Finished tablets, 25 mm across and 6 to 12 mm thick, ride on a turning die table and must be steered off its rim (radius 290) into a chute. With the origin on the table's axis and top face, they arrive on a 250 mm radius, anticlockwise, on punch tips 0.2 mm proud. The feeder housing offers a face at y = -132, from x = 254 outward, with M5 threads at x = 258 and 270, height 7.1. The tablets come from the -y side at 0.8 m/s, and a jammed one may push with 50 N. Food contact and daily washing apply. The press has two outlets, so 120 a year are needed.

A straight strip on the housing's face is enough, because the face already lies aslant to the tablets' path. They meet it at about 54 degrees and slide outward.

The strip runs from x = 190 to 288. Its inner end is at radius 234, inside the tablet's inner edge at 237.5, and its outer end is 28 mm past the table's rim. The lower edge is 0.48 mm over the table, which clears the punch tips by 0.28 mm, and the upper edge at 14 mm stands above the thickest tablet.

A tablet first touches it 53 mm inward of the housing's face. In 4 mm sheet, 13.6 mm high, 50 N there gives 73 MPa, which 316L takes. It is laser cut with two 5.5 mm holes, needs no bend, and is polished.

The holes are countersunk at 90 degrees to 10.4 mm on the -y side, for flush M5 screws (ISO 7046). In plain holes even a button head would stand 2.75 mm out of the face that the tablets slide along, and stop them with their middle still 1 mm inside the table's rim. The countersinks are why the sheet is 4 mm thick: beside the one at the housing's edge, 50 N would give about 180 MPa in 3 mm sheet, but gives about 100 MPa in 4 mm.

CAD program (FreeCAD, mm):

```python
"""Take off blade. x is the brief's; y = 0 is the sheet's middle, at y = -134 in the brief, and z = 0 lies 0.08 mm over the table."""

import FreeCAD as App
import Part
from FreeCAD import Vector

REAR = Vector(0, 1, 0)
CLEAR = {3: 3.4, 4: 4.5, 5: 5.5, 6: 6.6, 8: 9, 10: 11, 12: 13.5, 16: 17.5, 20: 22}  # ISO 273
BLADE_GAP = 0.4
BLADE_SCREWS = (258, 270)
BLADE_SCREW_Z = 7
BLADE_X = (190, 288)
BLADE_T = 4
SINK_D = 10.4  # flush M5 heads, ISO 7046


def block(x, y, z):
    """A box between two values on each axis."""
    return Part.makeBox(x[1] - x[0], y[1] - y[0], z[1] - z[0], Vector(x[0], y[0], z[0]))


def drill(shape, diameter, points, depth, way):
    return shape.cut([Part.makeCylinder(diameter / 2, depth, point, way) for point in points])


def countersink(shape, diameter, points, way):
    """Seats of 90 degrees, with that diameter at the face."""
    return shape.cut([Part.makeCone(diameter / 2, 0, diameter / 2, point, way) for point in points])


blade = block(BLADE_X, (-BLADE_T / 2, BLADE_T / 2), (BLADE_GAP, 14))
holes = [Vector(x, -BLADE_T / 2, BLADE_SCREW_Z) for x in BLADE_SCREWS]
blade = drill(blade, CLEAR[5], holes, BLADE_T, REAR)
blade = countersink(blade, SINK_D, holes, REAR)  # on the face that the tablets slide along

result = blade
Part.show(result)
```
